To zero a robot's axis, a probe pushes this pin out of a fixed cartridge onto the next link and finds the lowest point of a notch as the axis creeps past. Measured from the cartridge's nose, its bore is 4 mm across up to 19 mm and 7 mm across from there to a cap at 32 mm. The cap has a 4 mm bore and ends at 38.5 mm. A spring, 6 mm outside and of 0.5 mm wire, stands on the step at 19 mm. It is 10 mm long at rest and lifts the pin with 2 N. The link passes 1 or 2 mm below the nose; its notch is 1 mm deep with a 2 mm radius. At rest nothing may protrude from the nose. The place is dusty and may get wet. With five in each robot, 2,000 are needed a year.

The pin has to slide freely after months of standing still, so it is stainless 303, which resists rust and turns well. Its 3.96 mm shank has 0.04 mm of play in the 4 mm bores of nose and cap, and is guided by both.

A collar, 6.6 mm across and 3 mm thick, fills the space between spring and cap. The spring holds it against the cap, which puts the tip 0.2 mm inside the nose. At 38.8 mm long, the pin then stands 0.5 mm out of the cap, where the probe meets it. A level tip would leave nothing for errors of length: with pin, cap and cartridge each 0.05 mm off, it could protrude by 0.15 mm. Set back, it still lies 0.05 mm inside.

The tip is a 90° cone with a 0.6 mm flat. One millimetre up it is 2.6 mm wide, while the notch's mouth measures 3.5 mm, so it touches the floor before the edges.

The front shank is 28.8 mm long and would bend under the tool. It is turned from thicker bar, point first, a short length at a time.

CAD program (build123d, mm):

```python
"""Gauge pin, along z with its tip down. The cartridge's nose is at z = -17, so a height above the nose is z + 17."""

import math
from collections import namedtuple
from build123d import *

Turned = namedtuple("Turned", "start outside inside", defaults=((),))
EDGE = 0.4  # chamfer on turned edges
SLIP = 0.04
PRESS = 0.03
GAUGE_REACH = 17
TIP_INSET = 0.2  # from the nose to the tip at rest, for errors of length
GAUGE_PIN_D = 4
GAUGE_SPRING_Z = (2, 12)
GAUGE_CAP = Turned(15, [(7 + PRESS, 20), (11, 21.5)], [(GAUGE_PIN_D, 21.5)])
GAUGE_PIN = Turned(TIP_INSET - GAUGE_REACH, [(GAUGE_PIN_D - SLIP, GAUGE_SPRING_Z[1]), (6.6, GAUGE_CAP.start), (GAUGE_PIN_D - SLIP, 22)])


def outline(points, plane=Plane.XY):
    """A face through corner points; a third number rounds that corner."""
    face = Face(Wire.make_polygon([p[:2] for p in points]))
    for p in points:
        if len(p) > 2:
            face = face.fillet_2d(p[2], [face.vertices().sort_by_distance((*p[:2], 0))[0]])
    return plane * (face if face.normal_at().Z > 0 else -face)


def stepped(start, steps, side=1, edge=EDGE):
    """Points (radius, z) along turned steps, with each sharp edge chamfered; side is -1 for a bore."""
    points, radii = [], [d / 2 for d, _ in steps]
    for k, (low, high) in enumerate(zip([start] + [z for _, z in steps], [z for _, z in steps])):
        r = radii[k]
        drops = [side * (r - radii[j]) if 0 <= j < len(steps) else 1 for j in (k - 1, k + 1)]
        first, last = (0 if not r or drop < 0 else edge if drop > 2 * edge else drop for drop in drops)
        points += [(r - side * first, low), (r, low + first), (r, high - last), (r - side * last, high)]
    return [p for k, p in enumerate(points) if not k or math.dist(p, points[k - 1]) > 1e-6]


def contours(piece, edge=EDGE):
    """The outer and the inner contour of a turned piece."""
    return stepped(piece.start, piece.outside, 1, edge), stepped(piece.start, piece.inside or [(0, piece.outside[-1][1])], -1, edge)


def half_section(outer, inner):
    return outline(outer + inner[::-1], Plane.XZ)


def gauge_pin_contours():
    """Its tip is a 90 degree cone."""
    outer, inner = contours(GAUGE_PIN)
    r = GAUGE_PIN.outside[0][0] / 2
    return [(0.3, GAUGE_PIN.start), (r, GAUGE_PIN.start + r - 0.3), *outer[2:]], inner


with BuildPart() as part:
    revolve(half_section(*gauge_pin_contours()))

result = part.part
```
